A roller conveyor stands on trestles. Low on each side, a removable brace ties two neighbouring trestle legs together. This part ends the brace and fastens it to the leg.

- Brace: tube 60 mm high, 40 mm wide, 3 mm wall, welded square to the part.
- Leg: tube face 60 mm wide with 5 mm corner radii. It has two M6 threads through its 3 mm wall, 43 mm above and below the brace's axis.
- The clear gap between the legs is 262 mm and the brace tube is 250 mm long, with one of these parts at each end.
- Load: a jammed 250 kg layer drags on the conveyor with up to 740 N, shared by two braces.
- A spanner must reach the bolts with the brace in place.
- Dry indoor hall; 160 a year.

The gap limits the thickness: 262 less 250 leaves 12 mm, and two plates of 6 mm would fill it with no play. Legs and brace are both welded and can each be 1 mm out, so such a brace might not go in between the legs. The plate is therefore 5 mm thick; that leaves 2 mm in all, just enough for both errors, and shims at the bolts fill what remains. Its strength is ample either way. A bolt takes 185 N at 13 mm from the tube, which bends the 48 mm wide plate to about 8 MPa at 6 mm and 12 MPa at 5 mm.

It is cut from S235 plate, which welds readily to the tube, and both holes are cut in the same pass. The outline is 110 × 48 mm. The 48 mm stays on the 50 mm flat between the leg's corner radii and leaves a 4 mm ledge on each side of the tube for the weld. The 110 mm leaves 12 mm from each hole's centre to the end.

The holes are 6.6 mm, at 43 mm from the middle. An M6 hexagon head there keeps about 7 mm from the tube, room for the weld bead. The corners are rounded to 5 mm. The plate is symmetrical, so it can't be welded on the wrong way round.

CAD program (build123d, mm):

```python
"""Brace plate."""

from build123d import *

THREAD = {3: (0.5, 3.4, 5.5, 2.5), 4: (0.7, 4.5, 7, 3), 5: (0.8, 5.5, 8.5, 4), 6: (1, 6.6, 10, 5), 8: (1.25, 9, 13, 6), 10: (1.5, 11, 16, 8),
          12: (1.75, 13.5, 18, 10), 16: (2, 17.5, 24, 14), 20: (2.5, 22, 30, 17), 24: (3, 26, 36, 19)}
CUT, BOTH = Mode.SUBTRACT, (-1, 1)


def raised(places, height):
    return [p * Pos(0, 0, height) for p in places]


def outline(points):
    """A polygon; a third number rounds that corner."""
    turn = sum(a[0] * b[1] - a[1] * b[0] for a, b in zip(points, points[1:] + points[:1]))
    with BuildSketch() as sketch:
        Polygon(*[p[:2] for p in (points if turn > 0 else points[::-1])], align=None)
        for x, y, radius in (p for p in points if len(p) > 2):
            fillet(sketch.vertices().sort_by_distance((x, y, 0))[0], radius)
    return sketch.sketch


def turned(points, place=Pos(), mode=Mode.ADD):
    """Revolves a half section (radius, height) about the z axis of place."""
    revolve(place * Rot(90, 0, 0) * outline(points), Axis.Z.located(place), mode=mode)


def disc(d, z0, z1, *places, mode=Mode.ADD):
    with Locations(raised(places or [Pos()], (z0 + z1) / 2)):
        Cylinder(d / 2, abs(z1 - z0), mode=mode)


def drill(*sets):
    for h in sets:
        if h.kind == "ream" and not h.through:  # it ends in the drill's point
            for place in h.places:
                turned([(0, 1), (h.d / 2, 1), (h.d / 2, -h.depth), (0, -h.depth - 0.3 * h.d)], place, CUT)
            continue
        disc(h.d, -h.depth - h.through, 1, *h.places, mode=CUT)
        if h.kind == "tap" and not h.through:
            disc(round(h.d - h.pitch + 0.01, 1), -h.depth - 3 * h.pitch, 0, *h.places, mode=CUT)
        if h.sink and len(h.sink) == 2:
            disc(h.sink[0], -h.sink[1], 1, *h.places, mode=CUT)
        elif h.sink:
            with Locations(h.places):
                Cone(h.d / 2, h.sink[0] / 2, (h.sink[0] - h.d) / 2, align=(Align.CENTER, Align.CENTER, Align.MAX), mode=CUT)


def plate(sketch, thickness, *holes, top=0, bottom=0):
    """top and bottom chamfer the cut edges of that face."""
    with BuildPart() as part:
        extrude(sketch, thickness, dir=(0, 0, 1))
        for end, size in ((-1, top), (0, bottom)):
            if size:
                chamfer(part.faces().sort_by(Axis.Z)[end].edges(), size)
        drill(*holes)
    return part.part


BRACE_PLATE_T, BRACE_BOLTS = 5, [Pos(side * 43, 0) for side in BOTH]  # two plates leave the brace 2 of play between the legs, for shims


def brace_plate_blank():
    with BuildSketch() as sketch:
        RectangleRounded(110, 48, 5)
        with Locations(BRACE_BOLTS):
            Circle(THREAD[6][1] / 2, mode=CUT)
    return sketch.sketch


result = plate(brace_plate_blank(), BRACE_PLATE_T)
```
